- Holds a replaceable fingertip on the last joint drive of a robot hand's thumb or little finger.
- Datum: centre of the face under the fingertip, z = 0; the pad faces -y.
- Fingertip: a tongue 9.4 wide (x), from y -4.8 to -0.8, reaching 3.4 mm down. Its corners have 1.1 mm radii toward the pad and 2.8 behind. Two M1.6 threads cross it along y at x ±2.6, z -1.6.
- The tip must come off from the pad side while the mount stays; M1.6 x 4 screws.
- Drive: end face 19.6 (x) by 16.4 (y), with M1.6 threads at x, y = ±6.4, 3.15 mm deep, and a rib 15.2 (x) by 8.8 (y) by 0.5. Its screws are M1.6 x 5 with low heads, 2.4 across and 0.5 high.
- The tip is pressed with up to 20 N, 11 mm above the datum.
- Dry rooms; 200 a year.

Two sets of screws must not get in each other's way: the tip's come from the pad side, the drive's from above, hidden once the tip is on.

I mill the mount from 6061 and anodise it. It follows the drive's 19.6 x 16.4 mm outline and is 8.3 mm tall. At its foot the tip's load makes 20 N x 19.3 mm = 0.39 N m, about 30 N on a pair of screws, so the softer alloy is ample.

A slot 3.6 mm deep takes the tongue with 0.1 mm of play. It copies the tongue's unlike corners, so a tip cannot go in backward. Pockets on the pad side leave 1.4 mm of wall under the two screw heads, and 2.6 mm of screw in the tongue.

The four drive screws sit at the bottom of wells 2.6 mm across, on 2.4 mm of metal. A groove underneath fits the drive's rib. Two 1.4 mm holes open beside the pad screws.

The model, in OpenSCAD:

```openscad
// End tip mount.

$fn = 96;

WIDTH = 19.6;
DEPTH = 16.4;
NOSE_R = DEPTH / 2;
EDGE = 0.8;
CORNER_R = 1.6;
SCREW_SQUARE = 12.8;
// the drive's rib, between its four screws, and the groove's play: across, along, deep
KEY = [8.8, 15.2];
KEY_H = 0.5;
KEY_PLAY = [0.03, 0.2, 0.1];
SMALL_SEAT_D = 2.6;
GRIP = 1.4;
M16_CLEAR = 1.8;
END_MOUNT_H = 8.3;
TIP_SCREW_X = 2.6;
TIP_SCREW_DROP = 1.6;
TIP_VENT_X = 6.9;
TIP_VENT_D = 1.4;
// unlike corners: the tip goes in one way only
CORE_TONGUE = [9.4, 4];
CORE_SLOT_R = [1.1, 2.8];
CORE_SLOT_DEPTH = 3.6;
CORE_FRONT = -NOSE_R + 2 + GRIP;
SMALL_GRIP = 2.4;
EPS = 0.01;

module span(u0, u1, v0, v1, radius) {
    offset(r = radius) offset(delta = -radius)
        translate([u0, v0]) square([u1 - u0, v1 - v0]);
}

module centred(size, radius) {
    span(-size[0] / 2, size[0] / 2, -size[1] / 2, size[1] / 2, radius);
}

module discs(d, centres) {
    for (c = centres) translate(c) circle(d = d);
}

module bevelled(width, depth, edge = EDGE) {
    hull() {
        square([width, depth - 2 * edge], center = true);
        square([width - 2 * edge, depth], center = true);
    }
}

// A sketch, extruded between two heights.
module prism(low, high) {
    translate([0, 0, low]) linear_extrude(high - low) children();
}

// A sketch in x and z, extruded between two depths.
module slab(y0, y1) {
    translate([0, y1, 0]) rotate([90, 0, 0]) linear_extrude(y1 - y0) children();
}

PATTERN = [for (v = [-1, 1], u = [-1, 1]) [u, v] * SCREW_SQUARE / 2];
KEY_DEPTH = KEY_H + KEY_PLAY[2];

module keyway() {
    prism(-END_MOUNT_H - EPS, -END_MOUNT_H + KEY_DEPTH)
        centred([KEY[1] + KEY_PLAY[1], KEY[0] + KEY_PLAY[0]], CORNER_R);
}

TIP_SCREWS = [for (side = [-1, 1]) [side * TIP_SCREW_X, -TIP_SCREW_DROP]];
TIP_VENTS = [for (side = [-1, 1]) [side * TIP_VENT_X, -TIP_SCREW_DROP + 0.2]];
TONGUE_Y = CORE_FRONT + CORE_TONGUE[1] / 2;

// The half of a disc above the X axis.
module half_disc(r) {
    intersection() {
        circle(r);
        translate([-2 * r, 0]) square([4 * r, 2 * r]);
    }
}

module tip_tongue(play = 0) {
    half = (CORE_TONGUE[0] + play) / 2;
    near = CORE_SLOT_R[0];
    far = CORE_SLOT_R[1];
    hull() for (side = [-1, 1]) {
        translate([side * (half - near), CORE_FRONT + near]) circle(near);
        translate([side * (half - far), CORE_FRONT + CORE_TONGUE[1] + play - far]) half_disc(far);
    }
}

module tip_mount(height) {
    difference() {
        prism(-height, 0) bevelled(WIDTH, DEPTH);
        prism(-CORE_SLOT_DEPTH, EPS) tip_tongue(0.1);
        slab(-NOSE_R - EPS, TONGUE_Y) discs(M16_CLEAR, TIP_SCREWS);
        for (s = TIP_SCREWS)
            slab(-NOSE_R - EPS, CORE_FRONT - GRIP)
                span(s[0] - 1.7, s[0] + 1.7, s[1] - 1.7, 3, 1.6);
        slab(-NOSE_R - EPS, -SCREW_SQUARE / 2) discs(TIP_VENT_D, TIP_VENTS);
    }
}

difference() {
    tip_mount(END_MOUNT_H);
    keyway();
    prism(-END_MOUNT_H - EPS, EPS) discs(M16_CLEAR, PATTERN);
    prism(SMALL_GRIP - END_MOUNT_H, EPS) discs(SMALL_SEAT_D, PATTERN);
}
```
